This is the front housing of a toy's gear unit, 50,000 a year. Zero is the centre of its front face, where the output axis leaves. A bulkhead lies against that face, with pin ends of 4.85 mm projecting 6.3 mm at 25.4 mm above and below. The output gear turns in the housing on a tapered journal, 6.4 mm wide at 0.9 mm deep and 6.7 mm wide at 8.2 mm deep. A clip of 7 mm turns in front of it. A fixed 2 mm steel axle starts 6 mm deep, 11.5 mm below zero. A plate carrying the motor rests 23.4 mm deep, and a rear cap meets the housing at 39.7 mm. Two 2.2 mm tapping screws with 4.2 mm heads, in line with the pin ends, tie housing, plate and cap together. Split studs hold the unit: one in each side, 6.35 mm deep and 19.05 mm below zero, and four from below, at 6.35 and 19.05 mm deep and 6.35 mm to either side. They catch 5.45 mm in from the edge of the housing's room. The room is 25.4 mm wide and reaches 31.75 mm down and 34 mm up. A jam puts 23 N sideways on the output shaft, 10.5 mm ahead of the face.

The housing has to align gears, carry a bearing and snap into a frame, so one ABS moulding does all three. It is an open tub, 63.2 x 25.1 x 39.7 mm with 1.5 mm walls, pulled toward the rear.

Two hollow posts rise 23.4 mm to carry the motor plate. Screws enter them from the front, through the posts' ends and the plate into the cap, and their open mouths also take the bulkhead's pin ends. The posts thus guide the unit on.

The output gear runs directly in a long boss with 0.12 mm of play. The length steadies the shaft against the 23 N. A shallow recess at the front leaves the clip free to turn.

The axle sits between three crush flats on a 1.92 mm circle, which grip it without play and without splitting the boss. Thick pads behind the pin holes give the studs their 5.45 mm catch. The foot has six holes at half pitch, of which four are used. Three slides form the side and foot holes.

The model, in CadQuery:

```python
"""Motor case: x is up, and z runs to the rear from the front face. The mouths of the two screw wells take the ends of two pins in the bulkhead, which guide the module on."""

import math
import cadquery as cq

P = 12.7  # hole pitch
H = P / 2  # beam thickness, half a pitch
EDGE = 0.15  # every outline stays this far inside the grid
DEEP_DRAFT = 0.6
BOSS_DRAFT = 1.3
HOLE = 4.2
SEAT, SEAT_DEPTH = 5.0, 0.9  # recess at each end of a hole, for a pin's lip or collar
CATCH = H - SEAT_DEPTH  # from a face to the step that a lip catches
BOSS = 7.1
THREE_HOLES = [(-H, 0), (0, 0), (H, 0)]
WALL = 1.5  # of covers and cases
CASE_CORNER, CASE_EDGE = 2.5, 1.5 * WALL  # outside radii of their corners and of their floors' edges
SCREW_CLEAR = 2.4
SCREW_HEAD_ROOM = 4.7
WELL = 7.4
WELL_FLOOR = 1.6
CASE_HIGH = 5 * P - 2 * EDGE
CASE_WIDE = 2 * P - 2 * EDGE
CASE_SEAM = 39.7
CASE_SCREWS = [(-2 * P, 0), (2 * P, 0)]
SADDLE_Y = 1.5 * P  # from the bulkhead's front, H ahead of zero, to the middle of the foot's holes
FINE, WHEEL_TEETH, LEAF_TEETH = 0.5, 36, 10
CENTRES = FINE * (WHEEL_TEETH + LEAF_TEETH) / 2
OUTPUT_AT = 8.6
JOURNAL = 6.4
JOURNAL_PLAY = 0.12
CLIP = 7
CLIP_ROOM = 0.9
PLATE_AT = 23.4
AXLE_BOSS = 3.9
AXLE_SEAT, AXLE_GRIP = 2.1, 1.92  # a seat, and the circle within its three crush flats
SECOND_AXLE_AT = 6


def post(diameter, height):
    """A drafted round post that stands on z = 0; the diameter is that of its tip."""
    draft = BOSS_DRAFT if height < P else DEEP_DRAFT
    foot = diameter / 2 + height * math.tan(math.radians(draft))
    return cq.Workplane(obj=cq.Solid.makeCone(foot, diameter / 2, height))


def rib(length, thick, height):
    """A drafted wall that stands on z = 0; the sizes are those of its top."""
    more = 2 * height * math.tan(math.radians(DEEP_DRAFT))
    return cq.Workplane("XY").rect(length + more, thick + more).extrude(height, taper=DEEP_DRAFT)


def tub(length, width, corner, depth, inset=0, edge=CASE_EDGE):
    """A drafted block that hangs from z = 0, or, with an inset, the room inside it. Its floor's edge is round."""
    return (
        cq.Workplane("XY")
        .rect(length - 2 * inset, width - 2 * inset)
        .extrude(depth - inset, taper=DEEP_DRAFT)
        .edges("not #Z")
        .fillet(corner - inset)
        .faces(">Z")
        .edges()
        .fillet(max(edge - inset, WALL / 2))
        .rotate((0, 0, 0), (1, 0, 0), 180)
    )


def screw_well(depth, floor):
    """Room for a screw's head from z = 0 up, and its hole through the floor."""
    hole = cq.Workplane("XY").circle(SCREW_CLEAR / 2).extrude(depth)
    return post(SCREW_HEAD_ROOM, depth - floor).union(hole)


def side_hole():
    """A pin hole that enters a case at z = 0 and ends where the lips catch."""
    seat = cq.Workplane("XY", origin=(0, 0, -SEAT_DEPTH)).circle(SEAT / 2).extrude(2)
    return cq.Workplane("XY").circle(HOLE / 2).extrude(-(CATCH + 0.3)).union(seat)


CASE_SIDE_HOLES = [cq.Location(cq.Plane((-1.5 * P, s * P, H), (1, 0, 0), (0, s, 0))) for s in (-1, 1)]
CASE_FOOT_HOLES = [
    cq.Location(cq.Plane((-2.5 * P, s * H, SADDLE_Y - H + z), (0, 0, 1), (-1, 0, 0)))
    for s in (-1, 1)
    for z, _ in THREE_HOLES
]


def motor_case_body(inset=0):
    return tub(CASE_HIGH, CASE_WIDE, CASE_CORNER, CASE_SEAM, inset).translate((0, 0, CASE_SEAM))


def journal(play=0):
    """The output gear's long front bearing, or, with play, its bore in the case."""
    return (
        post(JOURNAL + play, OUTPUT_AT - CLIP_ROOM + play)
        .rotate((0, 0, 0), (1, 0, 0), 180)
        .translate((0, 0, OUTPUT_AT))
    )


def clip_room():
    return cq.Workplane("XY").circle(CLIP / 2 + 0.3).extrude(CLIP_ROOM)


def axle_seat(depth):
    """Three flats give way to the axle, so that it sits without play however the moulding strays, and without splitting the boss."""
    flats = cq.Workplane("XY").polygon(3, 2 * AXLE_GRIP).extrude(depth)
    return cq.Workplane("XY").circle(AXLE_SEAT / 2).extrude(depth).intersect(flats)


case = motor_case_body().cut(motor_case_body(WALL))
for x, y in CASE_SCREWS:
    case = case.union(post(WELL, PLATE_AT).translate((x, y, 0)))
for s in (-1, 1):  # these tie the wells to the end walls
    case = case.union(rib(2.8, 4.6, PLATE_AT).translate((s * (CASE_HIGH - 3 * WALL) / 2, 0, 0)))
case = case.union(post(AXLE_BOSS, OUTPUT_AT - 0.2).translate((-CENTRES, 0, 0)))
case = case.union(post(JOURNAL + 3.4, OUTPUT_AT - 0.4))
for s in (-1, 1):
    case = case.union(
        rib(BOSS, 2 * (CATCH - 3.1) - 0.2, H + BOSS / 2).translate((-1.5 * P, s * (P - 3.1), 0))
    )
# the foot, for the four studs from below
case = case.union(
    rib(2 * (CATCH - 3.1) - 0.3, CASE_WIDE - 2 * WALL, SADDLE_Y + BOSS / 2).translate((3.1 - 2.5 * P, 0, 0))
)
for place in CASE_SIDE_HOLES + CASE_FOOT_HOLES:
    case = case.cut(cq.Workplane(obj=side_hole().val().moved(place)))
for x, y in CASE_SCREWS:
    case = case.cut(screw_well(PLATE_AT, WELL_FLOOR).translate((x, y, 0)))
case = case.cut(axle_seat(H).translate((-CENTRES, 0, SECOND_AXLE_AT - 0.2)))
case = case.cut(journal(JOURNAL_PLAY)).cut(clip_room())

result = case
```
